Each jaw of a lathe steady rest is a sliding arm with a work roller in front and a guide roller on its tail. Datum: work roller's axis at mid-height, x forward along the travel.

- Slot: y 29 to 77, z 1 to 21, its mouth up to 128 mm behind the roller when gripping. A twin arm crosses below z −1.
- Work roller 37 x 19; axle 14.5 in the upper lug and 18 in the lower, with 22 mm caps; 4.83 kN at 37° from +x.
- Guide roller 32 x 15 at (−212, 53), mid-height z 24, on an 11.99 mm pin; 6.4 kN.
- When shut, a wall stands 106.3 mm from the datum, in direction 233°.
- Sheet guard on M4 screws: two on a flat 13 mm out at 208°, 25 mm toward the tail, z ±14.5; one on a flat 20 mm out at 13°, 31 mm along.
- Grease: from a 3 mm hole in the slot floor to the pin; from outside to the axle. The hole is at y 53, and 137 (shut) to 229 mm (fully open) behind the work roller.
- 400 a year.

The head needs full height for a fork, but the shank may use only half of it because another arm crosses. So a 41.94 mm head steps down to a shank of 47.94 x 19.94 mm, with 0.06 mm of play in its slot.

At the slot's mouth, bending in both directions plus tension gives about 90 MPa. Wear matters more than strength, so it is 16MnCr5, milled, case hardened and ground.

The fork is 19.4 mm wide for a 19 mm roller, so the roller clamps against one lug while the other stays free. The tail's corner is cut parallel to the housing wall and clears it by 1.8 mm when shut.

The guide roller sits in a recess 4.5 mm deep, which shortens the pin's overhang. A channel under the shank, 4 wide and 1.2 deep, stays over the grease hole while the arm slides. Three drillings that meet in the head lead grease to the axle, and every outer end is threaded for a plug.

The model, in build123d:

```python
"""Arm."""

from math import cos, radians, sin, tan
from build123d import *

def polar(length, angle, start=(0, 0)):
    return start[0] + length * cos(radians(angle)), start[1] + length * sin(radians(angle))


def meet(first, second):
    """Where two lines cross; a line is (direction of its normal, distance from the origin)."""
    (a, p), (b, q) = first, second
    a, b = radians(a), radians(b)
    return (p * sin(b) - q * sin(a)) / sin(b - a), (q * cos(a) - p * cos(b)) / sin(b - a)


def corners(sides):
    """Corners (x, y, radius) of a ring of sides, each (line, radius toward the next side)."""
    return [(*meet(line, after), r) for (line, r), (after, _) in zip(sides, sides[1:] + sides[:1])]


def both_sides(half):
    return half + [(x, -y, r) for x, y, r in reversed(half)]


M4 = (4, 0.7, 3.3)
M6 = (6, 1, 5)
RUN_OUT = 3  # pitches of drilled hole under a blind thread
ROLLER_D = 37
ROLLER_W = 19
SLOT_ANGLE = 37
PLAY = 0.06  # over the head's height, and in the slot's width and height
LEAD_IN = 0.5
RAIL_T = 42
SLIDE_T = RAIL_T - PLAY
SLOT_IN, SLOT_W = 29, 48  # near wall's distance from the work roller's axis, and width
SLOT_MID, SLOT_OUT = SLOT_IN + SLOT_W / 2, SLOT_IN + SLOT_W
SLOT_FLOOR = 1  # from the middle plane
ROOT_R = 0.8  # round the floor of the guide roller's recess
LOCK_Z = -14
BUTTON_THREAD = 8
FORK_GAP, FORK_LEAD = 0.4, 0.8  # room on the side of the axle's head, and the cheeks' lead-in
FORK_W = ROLLER_W + FORK_GAP
AXLE_FOOT_D = 14.5
AXLE_HEAD_D = 18
CAP_CBORE, CAP_SINK, CAP_CHAMFER = 23, 3.5, 0.7
SHANK_Z, SHANK_CHAMFER = SLOT_FLOOR + PLAY / 2, 0.8
HEAD_R, THROAT_R, SHOULDER_R = 20, 16, 40
TIP_R, TIP_BEND = 2.3, 58  # leaves a short flat between the guard's bend and its roll
FACE = (245 - SLOT_ANGLE, 13)
TIP = (FACE[0] + TIP_BEND, HEAD_R)
BACK = (50 - SLOT_ANGLE, HEAD_R)
SHOULDER = (90 - SLOT_ANGLE, 46.5)
OUTER_FLANK, INNER_FLANK = (90, SLOT_OUT - PLAY / 2), (90, SLOT_IN + PLAY / 2)
TAIL, TAIL_BEVEL, TAIL_R = (180, 245), (270 - SLOT_ANGLE, 104.5), 3
STEP, STEP_R = (180 - SLOT_ANGLE, 40), 4.76
FORK_FLOOR = ((FACE[0] + BACK[0]) / 2, 20.5)
THROAT, THROAT_RAMP = (90, SLOT_IN + 0.4), 3  # set back from the ground flank
THROAT_X = meet(THROAT, FACE)[0] - THROAT_R * tan(radians(270 - FACE[0]) / 2) - THROAT_RAMP / 2
ARM_OUTLINE = corners([(FACE, TIP_R), (TIP, HEAD_R), (BACK, SHOULDER_R), (SHOULDER, 0), (OUTER_FLANK, TAIL_R), (TAIL, TAIL_R), (TAIL_BEVEL, TAIL_R), (INNER_FLANK, 0)])[:-1]
ARM_OUTLINE += [(THROAT_X - THROAT_RAMP, INNER_FLANK[1], 0), (THROAT_X, THROAT[1], 0), (*meet(THROAT, FACE), THROAT_R)]
GREASE_X, GREASE_Z, GREASE_CBORE = -2.5, 14.5, 10  # the arm roller's grease point
GREASE_THREAD = 8
GREASE_DEPTH = 22
CROSS_ANGLE, CROSS_END, CROSS_DEPTH, CROSS_SPOT_D = 112, 79, 50, 8  # from that point to the axle, drilled and plugged from both ends
CAM_X = -212  # on the shank's middle line
CAM_BORE = 12
CAM_RECESS_D, CAM_SINK = 33, 4.5
CAM_PIN_HOLE = CAM_BORE - 0.04
CHANNEL_FROM, CHANNEL_TO, CHANNEL_W, CHANNEL_DEPTH = -230, -136, 4, 1.2  # under the shank, from the grease hole in the slot floor to the guide roller's pin
GUARD_SCREW_L = 25
GUARD_SCREW_Z = 14.5
GUARD_SLOT_AT = 31


def outline(points, plane=Plane.XY):
    """A sketch through corners (x, y, radius)."""
    with BuildSketch(plane, mode=Mode.PRIVATE) as sketch:
        with BuildLine():
            Polyline([p[:2] for p in points], close=True)
        make_face()
        for x, y, r in points:
            if r:
                fillet(sketch.vertices().sort_by_distance((x, y, 0))[0], r)
    return sketch.sketch


def wall(line, out=0):
    """The upright plane on a line: Z outward, Y up, X anticlockwise round the origin."""
    angle, distance = line
    return Plane(polar(distance + out, angle), x_dir=(*polar(1, angle + 90), 0), z_dir=(*polar(1, angle), 0))


def blind_hole(d, depth, point=118):
    Cylinder(d / 2, depth, align=DOWN, mode=Mode.SUBTRACT)
    if point:
        with Locations((0, 0, -depth)):
            Cone(0, d / 2, d / 2 / tan(radians(point / 2)), align=DOWN, mode=Mode.SUBTRACT)


def tapped_hole(thread, depth, point=118):
    d, pitch, core = thread
    blind_hole(d, depth, None)
    blind_hole(core, depth + RUN_OUT * pitch, point)


def long_chamfer(y, z, size, x_end):
    """Takes the edge off along X, from the piece's rear up to x_end."""
    diamond = outline([(*polar(size, angle, (y, z)), 0) for angle in (0, 90, 180, 270)], Plane.YZ.offset(x_end))
    extrude(diamond, THROUGH, dir=(-1, 0, 0), mode=Mode.SUBTRACT)


def rims(part, d, *heights):
    """The circular edges of a diameter at these heights."""
    return [e for e in part.edges().filter_by(GeomType.CIRCLE) if abs(e.radius - d / 2) < 1e-3 and any(abs(e.arc_center.Z - z) < 1e-3 for z in heights)]


UP, DOWN = (Align.CENTER, Align.CENTER, Align.MIN), (Align.CENTER, Align.CENTER, Align.MAX)
THROUGH = 600
GUARD_HOLES = [Plane(wall(line).from_local_coords(at), z_dir=wall(line).z_dir) for line, at in ((FACE, (-GUARD_SCREW_L, GUARD_SCREW_Z)), (FACE, (-GUARD_SCREW_L, -GUARD_SCREW_Z)), (BACK, (GUARD_SLOT_AT, 0)))]
GREASE_MOUTH = Plane((GREASE_X, SLOT_MID, GREASE_Z), z_dir=(1, 0, 0))
CROSS_MOUTHS = [Plane((*polar(r, CROSS_ANGLE), -LOCK_Z), z_dir=(*polar(r, CROSS_ANGLE), 0)) for r in (CROSS_END, -HEAD_R)]


def axle_seat(x, head_side):
    """The axle's stepped bore, with a chamfered counterbore for a cap at each end."""
    for s, d in ((head_side, AXLE_HEAD_D), (-head_side, AXLE_FOOT_D)):
        with Locations(Plane((x, 0, s * SLIDE_T / 2), z_dir=(0, 0, s))):
            blind_hole(CAP_CBORE, CAP_SINK, None)
            Cone(CAP_CBORE / 2, CAP_CBORE / 2 + CAP_CHAMFER, CAP_CHAMFER, align=DOWN, mode=Mode.SUBTRACT)
            with Locations((0, 0, -CAP_SINK)):
                CounterSinkHole(d / 2, d / 2 + LEAD_IN, SLIDE_T / 2, 90)


def fork_lead_in(mouth):
    """Chamfers both cheeks where the roller enters; mouth touches the fork's tip, half-way between them."""
    flare = both_sides([(0, FORK_W / 2 + FORK_LEAD, 0), (-2 * FORK_LEAD, FORK_W / 2 - FORK_LEAD, 0)])
    extrude(outline(flare, Plane(mouth.origin, x_dir=mouth.z_dir, z_dir=-mouth.x_dir)), HEAD_R, both=True, mode=Mode.SUBTRACT)


with BuildPart() as arm:
    extrude(outline(ARM_OUTLINE), SLIDE_T / 2, both=True)
    # The shank is half as thick as the head, so that the two arms cross
    across = Plane(polar(STEP[1], STEP[0]), x_dir=wall(STEP).z_dir, z_dir=-wall(STEP).x_dir)
    step = outline([(0, SHANK_Z, STEP_R), (0, -SLIDE_T, 0), (THROUGH, -SLIDE_T, 0), (THROUGH, SHANK_Z, 0)], across)
    extrude(step, THROUGH, both=True, mode=Mode.SUBTRACT)
    long_chamfer(OUTER_FLANK[1], SHANK_Z, SHANK_CHAMFER, 0)
    long_chamfer(INNER_FLANK[1], SHANK_Z, SHANK_CHAMFER, THROAT_X)
    # Roller fork
    with BuildSketch(wall(FORK_FLOOR)):
        with Locations((0, -FORK_GAP / 2)):
            Rectangle(2 * ROLLER_D, FORK_W)
    extrude(amount=-2 * ROLLER_D, mode=Mode.SUBTRACT)
    fork_lead_in(Plane(Pos(0, 0, -FORK_GAP / 2) * wall((CROSS_ANGLE + 180, HEAD_R)).location))
    axle_seat(0, -1)
    # The guide roller's recess and pin hole, and the channel that greases them
    with Locations((CAM_X, SLOT_MID, SLIDE_T / 2)):
        blind_hole(CAM_RECESS_D, CAM_SINK, None)
        fillet(rims(arm, CAM_RECESS_D, SLIDE_T / 2 - CAM_SINK), ROOT_R)
        with Locations((0, 0, -CAM_SINK)):
            CounterSinkHole(CAM_PIN_HOLE / 2, CAM_BORE / 2 + LEAD_IN, SLIDE_T, 90)
    with BuildSketch(Plane.XY.offset(SHANK_Z)):
        with Locations(((CHANNEL_FROM + CHANNEL_TO) / 2, SLOT_MID)):
            SlotCenterToCenter(CHANNEL_TO - CHANNEL_FROM, CHANNEL_W)
    extrude(amount=CHANNEL_DEPTH, mode=Mode.SUBTRACT)
    with Locations(GUARD_HOLES):
        tapped_hole(M4, BUTTON_THREAD)
    # Grease point, and its way to the axle
    with Locations(GREASE_MOUTH):
        Cylinder(GREASE_CBORE / 2, HEAD_R, align=UP, mode=Mode.SUBTRACT)
        blind_hole(M6[0], GREASE_THREAD, None)
        blind_hole(M6[2], GREASE_DEPTH)
    with Locations(CROSS_MOUTHS[0]):
        Cylinder(CROSS_SPOT_D / 2, HEAD_R, align=UP, mode=Mode.SUBTRACT)
    with Locations(CROSS_MOUTHS):
        blind_hole(M6[0], GREASE_THREAD, None)
        blind_hole(M6[2], CROSS_DEPTH, None)

result = arm.part
```
